The pack of a small quadcopter hangs under its frame, and this part holds it. The craft also lands on it, and falls on it from 2 m at 70 g.

Heights are from the ground, the origin is at the craft's centre, and the pack lies along y. It is 18 mm wide, 12 mm high and 32 g; other packs are slightly smaller. It slides in from the end and must not creep out. At full throttle it pulls down with 1 N.

The frame offers four screw points for 1.4 mm screws from below, 18.03 mm from the centre: two 3.6 mm posts on the x axis that end at z 15.2, and two flat ends on the y axis at z 16.6. A data socket hangs from the board above to z 16.2 at the centre, and must be reachable with the pack out.

Make 12,000 a year.

Packs vary and landings are hard, so the holder should stretch: thermoplastic polyurethane, injection moulded.

Two loops hang from a flat plate, their floor 1 mm thick. They are 17 mm wide inside, so the 18 mm pack spreads them by 1 mm and is gripped. Beyond each loop a cross bar carries a ramped rib, 0.9 mm deep, which presses the pack down onto the loops. In flight the 1 N is shared by four loop sides of about 0.9 x 3.2 mm, under 0.1 MPa; landings matter more.

The plate lies from z 13 to 15.2 and meets the two side posts, with a half-round saddle hugging each. Tongues step up to z 16.6 at front and rear, so the screw heads there stay clear of the pack. Two straps cross the plate and leave 9.6 mm between them for the data socket.

The loops widen upward by 3 degrees a side, so the mould's halves close on a slope and no slide is needed.

The model, in CadQuery:

```python
"""Battery cradle."""

from math import radians, sqrt, tan
import cadquery as cq

PATTERN = 25.5  # whoop board pattern, turned by 45 degrees
POST_AT = PATTERN / sqrt(2)
DRAFT, SHUT_OFF = 0.8, 3  # SHUT_OFF: the lean of edges along which a mould's parts close on each other
WEB_BOTTOM = 16.6
POST_BOTTOM, POST_D = 15.2, 3.6  # the front and rear posts end higher, level with their webs
SCREW_CLEAR_D = 1.5
BAY_W, BAY_FLOOR, BAY_TOP = 17, 1, 13  # stretches round a two-cell 550 mAh pack, 18 x 12 in section
LOOP_IN, LOOP_OUT, LOOP_T, LOOP_PAD_T, LOOP_PAD_Z = 8.3, 11.5, 0.9, 2.2, 6.5
WING_TIP, WING_TIP_HALF, WING_RAIL = 20, 1.7, 2.4
SIDE_RAIL = 2.2  # beside the window
SADDLE_R, SADDLE_H = 2.5, 0.9  # hugs each side post
STRAP_AT, STRAP_W = 6, 2.4
BAR_IN, BAR_CORNER, BAR_OUT, BAR_NOSE_HALF = 12.5, 13.8, 16, 3.2  # cross bar beyond each loop
TONGUE_ROOT_HALF, TONGUE_R = 5.5, 2.3  # from each bar to the front or rear post, stepped up so that its screw clears the pack
PACK_RIB_H, PACK_RIB_W = 0.9, 5  # ramped rib under each bar; it presses a narrower pack down onto the loops


def both_sides(half):
    """A closed outline from its half at +x."""
    return [*half, *((-x, y) for x, y in reversed(half))]


def bay_x(z):
    """Half the width of the battery bay, which opens upward by the draft."""
    return BAY_W / 2 + (z - BAY_TOP / 2) * tan(radians(DRAFT))


def loop_side():
    """A loop seen from the side; it widens upward."""
    lean = BAY_TOP * tan(radians(SHUT_OFF))
    return cq.Workplane("YZ").polyline(
        [(LOOP_IN, 0), (LOOP_OUT, 0), (LOOP_OUT + lean, BAY_TOP), (LOOP_IN - lean, BAY_TOP)]
    ).close()


def make_battery_cradle():
    rail_x = bay_x(BAY_TOP) + LOOP_PAD_T
    loop = (
        cq.Workplane("XZ")
        .polyline(both_sides([
            (bay_x(BAY_FLOOR), BAY_FLOOR), (bay_x(BAY_TOP), BAY_TOP), (rail_x, BAY_TOP),
            (bay_x(LOOP_PAD_Z) + LOOP_PAD_T, LOOP_PAD_Z),
            (bay_x(LOOP_PAD_Z) + LOOP_T, LOOP_PAD_Z - 0.6), (bay_x(0) + LOOP_T, 0),
        ]))
        .close()
        .extrude(LOOP_OUT + 1, both=True)
        .edges("|Y").edges(">>Z[1]").fillet(0.4)
        .edges("|Y").edges("<Z").fillet(0.9)
        .intersect(loop_side().extrude(WING_TIP, both=True))
    )

    tongue_t = WEB_BOTTOM - POST_BOTTOM
    tongue = (
        cq.Workplane("XY", origin=(0, 0, POST_BOTTOM))
        .polyline(both_sides([
            (TONGUE_ROOT_HALF, BAR_IN), (TONGUE_ROOT_HALF, BAR_OUT - 1), (TONGUE_R - 0.6, POST_AT + TONGUE_R - 0.8),
        ]))
        .close()
        .extrude(tongue_t)
        .pushPoints([(0, POST_AT)]).circle(TONGUE_R).extrude(tongue_t)
        .pushPoints([(0, POST_AT)]).circle(SCREW_CLEAR_D / 2).cutBlind(tongue_t)
    )

    middle = (BAR_IN + BAR_OUT) / 2
    pack_rib = (
        cq.Workplane("YZ")
        .polyline([
            (BAR_IN, BAY_TOP), (middle - 0.2, BAY_TOP - PACK_RIB_H),
            (middle + 0.2, BAY_TOP - PACK_RIB_H), (BAR_OUT, BAY_TOP),
        ])
        .close()
        .extrude(PACK_RIB_W / 2, both=True)
    )

    saddle = (
        cq.Workplane("XZ", origin=(POST_AT, 0, POST_BOTTOM))
        .polyline([(POST_D / 2 + 0.05, 0), (SADDLE_R, 0), (SADDLE_R, SADDLE_H), (POST_D / 2 + 0.2, SADDLE_H)])
        .close()
        .revolve(360, (0, 0, 0), (0, 1, 0))
        .cut(
            cq.Workplane("XY", origin=(POST_AT + 0.6, 0, POST_BOTTOM - 1))
            .box(SADDLE_R, 2 * SADDLE_R + 2, SADDLE_H + 2, centered=(False, True, False))
        )
    )

    plate_t = POST_BOTTOM - BAY_TOP
    plan = cq.Workplane("XY", origin=(0, 0, BAY_TOP))
    edge, inner = WING_TIP + WING_TIP_HALF, WING_TIP + WING_TIP_HALF - WING_RAIL * sqrt(2)
    half = [(BAR_NOSE_HALF, BAR_OUT), (rail_x, BAR_CORNER), (rail_x, edge - rail_x), (WING_TIP, WING_TIP_HALF)]
    sill = POST_AT - SADDLE_R - 0.2
    jamb = bay_x(BAY_TOP) + SIDE_RAIL
    window = (
        plan.polyline([(jamb, inner - jamb), (sill, inner - sill), (sill, sill - inner), (jamb, jamb - inner)])
        .close()
        .extrude(plate_t)
        .edges("|Z").fillet(0.6)
    )
    straps = plan.pushPoints([(0, STRAP_AT), (0, -STRAP_AT)]).rect(BAY_W + 1, STRAP_W).extrude(plate_t)
    cradle = (
        plan.polyline(both_sides(half + [(x, -y) for x, y in reversed(half)]))
        .close()
        .pushPoints([(0, 0)]).rect(2 * bay_x(BAY_TOP), 2 * BAR_IN)
        .pushPoints([(POST_AT, 0), (-POST_AT, 0)]).circle(SCREW_CLEAR_D / 2)
        .extrude(plate_t)
        .cut(window)
        .cut(window.rotate((0, 0, 0), (0, 0, 1), 180))
        .union(straps)
    )
    for part in (loop, tongue, pack_rib, saddle):
        cradle = cradle.union(part).union(part.rotate((0, 0, 0), (0, 0, 1), 180))
    return cradle


result = make_battery_cradle()
```
